Two plastic beams of a toy's frame lie side by side and must be joined so that they neither turn nor slide on each other by themselves. A child pushes the joint together and pulls it apart by hand, many times.

Take the plane midway between the beams as datum. Each beam runs from 0.1 to 7.9 mm on its side of it. A 4.9 mm hole passes straight through both, with a recess of 6.2 mm diameter and 0.8 mm depth at every face. Nothing may stand out beyond the beams' outer faces. The toy weighs up to 350 g, and one joint may have to carry all of it across the hole, 3.4 N. Indoor use, dry. We need 600,000 a year.

The joint must hold by friction and still let go by hand, so the pin has to be a spring. I mould it in acetal, which bends often without cracking and slides well in the hole.

It is 15.8 mm long, so its ends stay flush. A 5.9 mm collar, 1.6 mm wide, sits in the two inner recesses and fixes the depth. The shank is 4.7 mm with a 3.1 mm bore. A 0.8 mm slit runs in from each end and leaves 1.4 mm whole in the middle.

The barbs measure 5.5 mm across. They close by 0.6 mm to pass the hole, which the slit allows, and open in the outer recess. Ridges 5.1 mm across stand 0.1 mm tight on each side, and these stop free turning. Barbs and ridges lie only on either side of the slit, where the pin can give.

The slit shank has about 8.5 mm² of section, so 3.4 N makes 0.4 MPa.

The model, in CadQuery:

```python
"""Friction pin."""

import cadquery as cq

PITCH = 8
GAP = 0.2
PIN_D, PIN_BORE, PIN_SLIT, PIN_SPRING = 4.7, 3.1, 0.8, 7.2  # the plain shank has 0.2 of play in the hole, which the ridges take up
BARB_D, BARB, COLLAR_D, COLLAR, RIDGE_D = 5.5, 0.8, 5.9, 0.8, 5.1


def turned(*corners):
    """A solid of revolution about y through corners (radius, height)."""
    return cq.Workplane("XY").polyline(corners).close().revolve(360, (0, 0, 0), (0, 1, 0))


def pin_end(modules=1, ribbed=False, bore=PIN_BORE, spring=PIN_SPRING):
    """Half of a snap pin along +y. Barbs and ridges are lobes on either side of the slit, so that they fit the hole once it is pinched."""
    r, end = PIN_D / 2, modules * PITCH - GAP / 2
    lobes = [(BARB_D, end - BARB - 0.1, end - BARB / 2 - 0.05, end - BARB / 2 + 0.05, end)]
    if ribbed:
        lobes.append((RIDGE_D, end - 4, end - 3, end - 2, end - 1))  # each stands 0.1 tight in the hole
    half = turned((0, 0), (COLLAR_D / 2, 0), (COLLAR_D / 2, COLLAR), (r, COLLAR), (r, end), (0, end))
    for across, *heights in lobes:
        foot = PIN_D - across / 2 - 0.1
        lobe = turned((0, heights[0]), *zip((foot, r, r, foot), heights), (0, heights[-1]))
        for x in (-(across - PIN_D) / 2, (across - PIN_D) / 2):
            half = half.union(lobe.translate((x, 0, 0)))
    half = half.cut(cq.Workplane("XZ").circle(bore / 2).extrude(end, both=True))
    slit = cq.Workplane("XY").center(0, end).slot2D(2 * spring, PIN_SLIT, 90).extrude(PITCH, both=True)
    return half.cut(slit)


modules = 1
ribbed = True

result = pin_end(1, ribbed).union(pin_end(modules, ribbed).rotate((0, 0, 0), (0, 0, 1), 180))
```
